- Two of these hold a fixed 2 mm steel rod across the chest of a walking toy; the rod guides both legs.
- Datum: the corner where the chest's front face meets its side edge, 30 mm from the centreline, at the rod's height.
- Rod: runs sideways, 10.7 mm in front of the chest. It must pass freely. A 5.4 mm sleeve on it bears against the bracket's outer face, which is flush with the chest's edge.
- Chest: 2.5 mm plywood with M2 bolts 10.7 mm inward from the edge, one at the rod's height and one 5 mm above.
- Load: about 6 N across the rod, 14 mm outside the bracket, at up to 1.5 cycles a second.
- Room: stay 11 mm clear of the centreline, where leads run.
- The same piece should serve left and right, and suit a set with 5 mm hole pitch.
- 100,000 a year, indoors.

At 100,000 a year a small angle with many holes suits a progressive die. I choose 0.8 mm DC01 sheet, nickel plated, bent with a 0.5 mm inner radius.

Both wings have the same outline: 10 mm wide, 18.7 mm long, tapering to a 3 mm tip radius. That leaves 11.3 mm to the centreline. Each wing has a pair of holes 10.7 mm from the corner, 2.5 mm either side of its middle. On the flat wing they are 2.5 mm and take the M2 bolts. On the standing wing they are 2.2 mm and the rod runs through the lower one. Since the pair is symmetrical, turning the piece half round makes it the opposite hand, so one die serves both sides.

Single 2.2 mm holes before and after each pair continue the pattern for other builds, and one more hole lies on the bend.

The model, in CadQuery:

```python
"""Bracket. One wing lies on z = 0 along x and takes the screws; the other stands along z and takes the rod.

The origin is on the chest's front corner, 2.5 mm above the rod; y points up on the toy's right side and down on its left.
"""

import math
import cadquery as cq

PITCH = 5  # of all rows of holes
PUNCHED_HOLE = 2.2  # the 2 mm rod passes freely
CLEAR_HOLE = 2.5
BRACKET_T, BRACKET_H, BRACKET_BEND_R, BRACKET_TIP_R = 0.8, 10, 0.5, 3
BRACKET_HOLE_1 = 5.7  # from the outer corner
BRACKET_K = 0.38
BRACKET_WING_HOLES = [(BRACKET_HOLE_1, 0), (BRACKET_HOLE_1 + PITCH, PITCH / 2), (BRACKET_HOLE_1 + PITCH, -PITCH / 2), (BRACKET_HOLE_1 + 2 * PITCH, 0)]
BRACKET_BEND_MIDDLE = BRACKET_T + BRACKET_BEND_R - math.pi / 4 * (BRACKET_BEND_R + BRACKET_K * BRACKET_T)  # of the bend, along an unfolded wing


def polar(radius, angle):
    return radius * math.cos(angle), radius * math.sin(angle)


def bracket_wing():
    """One wing, along x from the outer corner: parallel as far as the pair of holes, then tapering to a round tip."""
    shoulder, tip = BRACKET_HOLE_1 + PITCH, BRACKET_HOLE_1 + 2 * PITCH
    slope = math.pi - math.atan2(BRACKET_H / 2, PITCH) - math.acos(BRACKET_TIP_R / math.hypot(PITCH, BRACKET_H / 2))
    dx, dy = polar(BRACKET_TIP_R, slope)
    return (
        cq.Workplane("XY")
        .moveTo(0, -BRACKET_H / 2)
        .lineTo(shoulder, -BRACKET_H / 2)
        .lineTo(tip + dx, -dy)
        .threePointArc((tip + BRACKET_TIP_R, 0), (tip + dx, dy))
        .lineTo(shoulder, BRACKET_H / 2)
        .lineTo(0, BRACKET_H / 2)
        .close()
        .extrude(BRACKET_T)
        .edges("|Z")
        .edges(cq.selectors.BoxSelector((shoulder - 1, -BRACKET_H, -1), (shoulder + 1, BRACKET_H, BRACKET_T + 1)))
        .fillet(BRACKET_TIP_R)
    )


bend = BRACKET_T + BRACKET_BEND_R
wing = bracket_wing()
standing = wing.rotate((0, 0, 0), (0, 1, 0), -90).translate((BRACKET_T, 0, 0))
bracket = (
    wing.union(standing)
    .edges(cq.selectors.NearestToPointSelector((BRACKET_T, 0, BRACKET_T)))
    .fillet(BRACKET_BEND_R)
    .edges(cq.selectors.NearestToPointSelector((0, 0, 0)))
    .fillet(bend)
)

single_holes = [(x, y) for x, y in BRACKET_WING_HOLES if not y] + [(BRACKET_BEND_MIDDLE, 0)]
paired_holes = [(x, y) for x, y in BRACKET_WING_HOLES if y]
outer_face = cq.Plane(origin=(0, 0, 0), xDir=(0, 0, 1), normal=(1, 0, 0))
for plane, paired in ((cq.Plane.XY(), CLEAR_HOLE), (outer_face, PUNCHED_HOLE)):
    holes = (
        cq.Workplane(plane)
        .pushPoints(single_holes)
        .circle(PUNCHED_HOLE / 2)
        .pushPoints(paired_holes)
        .circle(paired / 2)
        .extrude(bend)
    )
    bracket = bracket.cut(holes)

result = bracket
```
